The door of an indoor switchgear cell hangs on a front strip, which is also the frame's front left post; that strip is the part to design. x runs right from the cell's left side, y back from its front face, z up from the floor (mm).
- It is 1700 high and closes the front from x = 0 to the door opening at x = 130.
- The shut door's edge stands at x = 133. A return 22 wide along its back needs a stop at y = 22.
- Two hinges sit beside the opening, at z = 250 and 1500. The door weighs about 14 kg and is 534 wide.
- A sill, 20 deep and 50 high, ends at x = 130.
- Two side rails, at floor and top, start at y = 4 with their outer sides at x = 2. They stay joined to it for good.
- M10 bolts join the next cell at y = 20, z = 300 and 1500.
- 300 a year, for dry indoor rooms.

Closing the front, stopping the door and standing as a post can all come from one folded sheet. I use 2 mm DC01, laser-cut and bent three times, since 300 a year don't pay for a press tool. It is powder coated once the frame is welded.

From the outside in, the section has a side flange 40 deep, a face 130 wide, a jamb, and a lip 18 wide. The lip's front lies at y = 22, so it passes 2 mm behind the sill, and the door's return overlaps it by 15 mm.

The flange covers the first 36 mm of each rail, which gives the welds their length. The inside radius of 2 mm ends at y = 4, just where the rails start. Two 11 mm holes in the flange take the M10 bolts.

The door pulls little: 14 kg × 9.81 × 0.27 m / 1.25 m is 30 N at each hinge. The hinges sit beside the jamb's bend, where the sheet is stiff.

The model, in FreeCAD:

```python
"""Left panel. Here x = 0 is the door opening, which lies at x = 130 from the cell's left side."""

import FreeCAD as App
import Part
from FreeCAD import Vector

CLEAR = {4: 4.5, 5: 5.5, 6: 6.6, 8: 9, 10: 11, 12: 13.5}
WIDTH = 800
FRAME_H = 1700
PANEL_T, PANEL_R, PANEL_FLANGE = 2, 2, 40
JAMB_X, LIP_X, LIP_Y = 270, 252, 22
ROW_BOLT_Z = (300, 1500)  # M10 to the next cell


def fillet_corners(solid, corners, radius):
    """Round the upright edges that stand at the given corners of the section."""
    middles = [Vector(x, y, FRAME_H / 2) for x, y in corners]
    edges = [e for e in solid.Edges if any(e.CenterOfMass.distanceToPoint(m) < 0.01 for m in middles)]
    return solid.makeFillet(radius, edges)


def front_panel():
    """The right-hand section: side flange, face, jamb and the lip that the door shuts on."""
    outer, lip = WIDTH / 2 - JAMB_X, LIP_Y + PANEL_T
    points = [
        (outer, PANEL_FLANGE),
        (outer, 0),
        (0, 0),
        (0, LIP_Y),
        (LIP_X - JAMB_X, LIP_Y),
        (LIP_X - JAMB_X, lip),
        (PANEL_T, lip),
        (PANEL_T, PANEL_T),
        (outer - PANEL_T, PANEL_T),
        (outer - PANEL_T, PANEL_FLANGE),
    ]
    section = Part.Face(Part.makePolygon([Vector(x, y, 0) for x, y in [*points, points[0]]]))
    panel = section.extrude(Vector(0, 0, FRAME_H))

    # Inside and outside of the three bends
    panel = fillet_corners(panel, [(outer - PANEL_T, PANEL_T), (PANEL_T, PANEL_T), (0, LIP_Y)], PANEL_R)
    panel = fillet_corners(panel, [(outer, 0), (0, 0), (PANEL_T, lip)], PANEL_R + PANEL_T)

    holes = [
        Part.makeCylinder(CLEAR[10] / 2, 2 * PANEL_T, Vector(outer - 1.5 * PANEL_T, PANEL_FLANGE / 2, z), Vector(1, 0, 0))
        for z in ROW_BOLT_Z
    ]
    return panel.cut(holes)


result = front_panel().mirror(Vector(0, 0, 0), Vector(1, 0, 0))
Part.show(result)
```
